The upper bearing of a slow vertical spindle needs something to hold its outer ring down. Take the spindle axis and the ring's top face as datum, z up, in mm.

The ring is 22 across and flat outside ø19; its shields lie 0.3 lower. It stands on a step at z -6, in a ø22.003 bore whose housing ends at z 2.9, with three M2.5 threads, 6.5 deep, at radius 14. The inner ring, ø13.8, turns with a ø13.5 collar that rises to z 6, where a ø20 stem begins. Over the housing is a recess ø34 with its roof at z 6.5.

A spring below pushes the bearing up with 25 N. The stem is already on the spindle, so this piece comes on from the other end, over the collar. Air in the unit is clean and dry. 300 a year.

What matters is that the screws press on the ring and not on the housing. The spigot is therefore 3.2 mm long against a depth of 2.9, which leaves 0.3 mm under the rim. A spigot of 3.0 would be too short: a bearing of normal class may be 0.12 narrower than its nominal 6 mm, and then the rim would land on the housing and the ring be loose by 0.02. At 3.2 the narrowest ring still leaves 0.18 under the rim, for errors in turning.

The spigot is 21.9 across and enters the bore freely. The 14.5 mm hole passes the 13.5 collar with 0.5 mm all round.

The rim is 2.3 thick, so its top lies at z 5.5: 0.5 below the turning stem and 1 mm below the roof. No raised screw head fits in that, so the three M2.5 screws are countersunk. The rim's 33.6 diameter fills the recess less 0.2 a side, which just holds the countersinks at radius 14.

25 N is little for three such screws; what loads the rim is their own pull. At 0.2 N m each pulls with about 400 N, 3.05 mm outside the spigot. Over some 11 mm of rim that bends it with about 126 MPa, against a yield of 276, so 6061-T6 does. The piece is turned from bar, drilled in a jig, tumbled and anodised.

The part in build123d (millimetres):

```python
"""Bearing cap. z = 0 is the rim's underside, 3.2 above the ring's top face; UPPER_Z (the bearing's underside) and CAP_Z (the rim's) are heights in the whole product."""

import math
from build123d import *

HIGH = (Align.CENTER, Align.CENTER, Align.MAX)
CLEAR = {2: 2.4, 2.5: 2.9, 3: 3.4, 4: 4.5, 5: 5.5}  # clearance holes
SINK = {2: 5.1, 2.5: 4.9, 5: 10.7}  # countersinks, 90 degrees


def ring(r, count, start=0, x=0, y=0):
    return [(x + r * math.cos(a), y + r * math.sin(a)) for a in (math.radians(start + k * 360 / count) for k in range(count))]


BEARING_OD = 22
BEARING_W = 6
UPPER_Z = 129.5
CAP_Z = 138.7  # 0.3 above the housing, as the bearing may be 0.12 narrow
CAP_D = 33.6
CAP_T = 2.3
CAP_HOLE = 14.5
CAP_SCREW_R = 14


def on(z, points):
    return Locations(*[(x, y, z) for x, y in points])


def drilled(d, depth):
    Cylinder(d / 2, depth, align=HIGH, mode=Mode.SUBTRACT)


def mouth(d, size):
    Cone(d / 2, d / 2 + size, size, align=HIGH, mode=Mode.SUBTRACT)


def countersunk(d, depth):
    drilled(CLEAR[d], depth)
    mouth(CLEAR[d], (SINK[d] - CLEAR[d]) / 2)


def stepped(*points):
    """A turned contour from points (diameter, z) or (diameter, z, chamfer), as (radius, z) with the chamfers cut."""
    plain, out = [Vector(p[0] / 2, p[1]) for p in points], []
    for k, p in enumerate(points):
        ends = [plain[k] + (plain[j] - plain[k]).normalized() * p[2] for j in (k - 1, (k + 1) % len(points))] if len(p) > 2 else [plain[k]]
        out += [(round(e.X, 4), round(e.Y, 4)) for e in ends]
    return out


def turned(contour):
    with BuildSketch(Plane.XZ) as sketch:
        Polygon(*contour, align=None)
    revolve(sketch.sketch, Axis.Z)


CAP_SCREWS = ring(CAP_SCREW_R, 3, 90)
CAP_SPIGOT = CAP_Z - UPPER_Z - BEARING_W  # stands on the upper outer ring
CAP_CONTOUR = stepped((CAP_HOLE, -CAP_SPIGOT, 0.3), (BEARING_OD - 0.1, -CAP_SPIGOT, 0.3), (BEARING_OD - 0.1, 0), (CAP_D, 0), (CAP_D, CAP_T), (CAP_HOLE, CAP_T, 0.3))

with BuildPart() as part:
    turned(CAP_CONTOUR)
    with on(CAP_T, CAP_SCREWS):
        countersunk(2.5, CAP_T)

result = part.part
```
